A pouch battery, 19 × 26 mm on top, must not rattle under the circuit board of a pocket quadcopter, nor be dented by the connectors above it; the pad between them is needed 100,000 times a year. From the centre of the battery's top face, four motor connectors about 4.3 mm square, turned 45°, stand over x, y = ±8.8, and the battery's own connector, 7.8 mm wide and 4.5 mm long, over y = +8, all 1.3 mm above the face. Five battery leads, 5.6 mm wide together, run along the middle from the −y end to that connector, cooling air must pass the same way, and the last 3 mm at the −y end is a lower, taped step.

The connectors press at the corners and at one end, while leads and air need the middle. That gives a U, open toward the leads.

It measures 17 × 19 mm, sits 1 mm toward the battery's connector and ends 1.5 mm short of the taped step. The 5 mm bar lies under that connector, and the 3 mm legs lie under the inner parts of the motor connectors. Between the legs 11 mm stays free for 5.6 mm of leads, with the rest for air.

The foam is 2 mm thick and is squeezed to 1.3 mm, 35 %, which holds the battery down and spreads the connectors' edges over its soft face. Microcellular polyurethane springs back better than closed-cell EVA under lasting pressure. It is die cut from self-adhesive sheet, with R1 at every corner, and stuck to the battery before both go in together.

CAD program (build123d, mm):

```python
"""Cell pad. The origin is the middle of its underside, which lies at y = +1 from the centre of the battery's top face."""

from build123d import *

PAD_W = 17
PAD_L = 19
PAD_LEG = 3
PAD_BAR = 5
PAD_R = 1
PAD_T = 2


def pad_outline():
    x, y = PAD_W / 2, PAD_L / 2
    return [(x, -y), (x, y), (-x, y), (-x, -y), (PAD_LEG - x, -y), (PAD_LEG - x, y - PAD_BAR), (x - PAD_LEG, y - PAD_BAR), (x - PAD_LEG, -y)]


with BuildPart() as pad:
    with BuildSketch() as outline:
        Polygon(*pad_outline(), align=None)
        fillet(outline.vertices(), PAD_R)
    extrude(amount=PAD_T)

result = pad.part
```
